- Hangs under a sump and holds the turning feeder that sends 40 mm balls into a tube.
- Datum: spindle axis, and the sump's underside as z = 0; angles from +x.
- Sump: three screw bosses for 3.5 mm tapping screws at radius 81 mm, at 110°, 195° and 325°.
- Rotor: a disc of 69 mm radius, its underside at z = −40.5.
- A rubber liner, its face at radius 68.5 mm, is glued to the wall from −75° to +2°.
- Ball tube: 47 mm outside, along +y, centred at x = 49, z = −17. It starts at y = 17.
- Gear motor below, its shaft on the axis: 12 mm boss; four M3 holes at x = ±13.42, y = 0.75 and −14.75.
- Motor torque up to 1 N m.
- Dry, dusty with lint. 2,000 a year.

The disc sets the bowl's size. An inner radius of 71.3 mm at the floor leaves 2.3 mm round it, and a floor at z = −43 leaves 2.5 mm under it for lint. That also leaves about 3 mm of wall space for the glued liner.

The bowl is an open cup in moulded ABS with 2.5 mm walls. One degree of draft opens it upward, so it comes off its core without slides.

On the tube's side the wall is cut away from x = 23.5 and y = 4. This clears the tube by 1.7 mm, and the tube can enter from outside.

Three rounded ears at the rim take the tapping screws through 3.9 mm holes. The floor carries the motor: a 12.3 mm hole for its boss and four 3.4 mm holes for its screws, all moulded in. The boss centres the motor, so spindle and bowl stay in line.

CAD program (CadQuery, mm):

```python
"""Feed bowl. x and y count from the spindle axis, but z from the table's playing surface: the sump's underside is at z = -108."""

import math
import cadquery as cq

WALL = 2.5
DRAFT = 1
M3_CLEAR = 3.4
PIPE = 47
FEED = (-49, 114)
BOWL_R = 71.3
BOWL_TOP = -108
BOWL_FLOOR = -151
BOWL_EARS = [(81, a) for a in (110, 195, 325)]
FEED_MOTOR_HOLES = [(s * 13.42, y) for s in (-1, 1) for y in (0.75, -14.75)]  # 37 mm gear motor, circle of 31


def tan(angle):
    return math.tan(math.radians(angle))


def polar(radius, angle):
    return (radius * math.cos(math.radians(angle)), radius * math.sin(math.radians(angle)))


def cone(radius, start, end):
    """A round body with the given radius at start, growing by the draft toward end."""
    long = end - start
    return cq.Workplane(obj=cq.Solid.makeCone(radius, radius + long * tan(DRAFT), long, cq.Vector(0, 0, start)))


bottom = BOWL_FLOOR - WALL
top_plane = cq.Workplane("XY", origin=(0, 0, BOWL_TOP))
bottom_plane = cq.Workplane("XY", origin=(0, 0, bottom))

bowl = cone(BOWL_R + WALL, bottom, BOWL_TOP)
for r, a in BOWL_EARS:
    bowl = bowl.union(top_plane.center(*polar(r - 6, a)).slot2D(25, 13, a).extrude(-WALL, taper=DRAFT))
bowl = bowl.cut(cone(BOWL_R, BOWL_FLOOR, BOWL_TOP))

gap_x, gap_y = -FEED[0] - PIPE / 2 - 2, 4
bowl_gap = (
    cq.Workplane("XY", origin=(gap_x, gap_y, BOWL_TOP))
    .rect(110 - gap_x, 110 - gap_y, centered=False)
    .extrude(BOWL_FLOOR - BOWL_TOP, taper=DRAFT)
)

bowl = (
    bowl.cut(bowl_gap)
    .cut(top_plane.pushPoints([polar(r, a) for r, a in BOWL_EARS]).circle(3.9 / 2).extrude(-WALL))
    .cut(bottom_plane.pushPoints(FEED_MOTOR_HOLES).circle(M3_CLEAR / 2).extrude(WALL))
    .cut(bottom_plane.circle(12.3 / 2).extrude(WALL))
)

result = bowl
```
